- We need the piece that stiffens a drone's wing mount sideways. Lengths run aft from the rear face of the front body frame, widths from the centreline.
- Above it, two upright beams, 6 mm thick with their middles at ±101, run 677 mm to the rear body frame. It is bonded to their undersides.
- Two cross frames, 4 mm thick, stand between the beams at 221 and 481, level with the beams' undersides.
- Both body frames are 4 mm thick and have level ledges at the web's underside: within about ±61 in front, and from 52 to 74 on each side behind.
- The nuts of the wing's four bolts, at 253 and 453, ±80, must be reached from below. Cable bundles rise at 349, ±34.
- Side load from the wing: 150 N, entering at the cross frames.
- Yearly need: 5.

The beams are deep but only 6 mm thick, so they resist lift well and side load badly. A flat web under them turns the mount into a box. Its load stays in its own plane, so 3 mm plywood is enough, and a laser cuts it in one piece.

A solid sheet would block the nuts and cables. I leave the middle open, 250 × 194 mm, and brace only the two end bays with crossed diagonals 13 mm wide. Each bay takes 75 N. One of its two diagonals is pulled and the other pushed. If both hold, they share that at about 56 N each, or 1.4 MPa. But the pushed one is thin enough to buckle, so I count on the pulled one alone: 112 N, or 2.9 MPa, which plywood bears even askew to its grain.

The side rims are 7 mm wide, which covers the 6 mm beams with 1 mm over. Bars 10 mm wide close each bay, and the inner ones lie under the cross frames, where the load comes in. Two tabs at each end, 20 mm wide, lie on the body frames' ledges and are bonded there.

CAD program (OpenSCAD, mm):

```openscad
/*
Saddle web. Bonded under both beams, it leads the wing's side load on to the front (cabin) and rear (wing) body frames, on whose ledges its tabs lie.

X runs aft from the aircraft's nose: the front frame's rear face is at X = 797. The web's underside is at Z = 0.
*/

$fn = 96;

SIDES = [-1, 1];
SEAM = 0.09;  // the rear tabs end so far short of the rear frame's back face
PLY = 4;
RIB = 3;
BEAM = 6;
JOINT_X = 1478;
CABIN_FRAME = 793;
WING_FRAME = JOINT_X - PLY;
JOINT_FRAME = JOINT_X;
BEAM_Y = 101;
SADDLE_X = [1050, 1250];
SADDLE_END = 28;
SADDLE_BRACE = 13;
FIT = 0.1;  // between each end of the web and its body frame

SADDLE_FRAMES = [SADDLE_X[0] - SADDLE_END - PLY, SADDLE_X[1] + SADDLE_END];

half = BEAM_Y + BEAM / 2;
ends = [CABIN_FRAME + PLY + FIT, WING_FRAME - FIT];
rim = BEAM + 1;
bays = [[ends[0], SADDLE_FRAMES[0] + PLY + 3], [SADDLE_FRAMES[1] - 3, ends[1]]];

module panel(x0, x1, y0, y1) {
    translate([x0, y0]) square([x1 - x0, y1 - y0]);
}

// An opening between the side rims, with rounded corners.
module window(x0, x1, r = 4) {
    offset(r = r) offset(delta = -r) panel(x0, x1, rim - half, half - rim);
}

// The face round two circles.
module lever(a, ra, b, rb) {
    hull() {
        translate(a) circle(ra);
        translate(b) circle(rb);
    }
}

linear_extrude(height = RIB) {
    difference() {
        panel(ends[0], ends[1], -half, half);
        for (bay = bays) window(bay[0] + 10, bay[1] - 10);
        window(bays[0][1], bays[1][0]);  // for the harness, and to reach the nuts
    }
    for (bay = bays, s = SIDES)
        lever([bay[0] + rim, s * (half - rim)], SADDLE_BRACE / 2,
              [bay[1] - rim, s * (rim - half)], SADDLE_BRACE / 2);
    for (s = SIDES) {
        translate([0, s * 51]) panel(CABIN_FRAME, CABIN_FRAME + PLY + 2, -10, 10);
        translate([0, s * 63]) panel(ends[1] - 2, JOINT_FRAME - SEAM, -10, 10);
    }
}
```
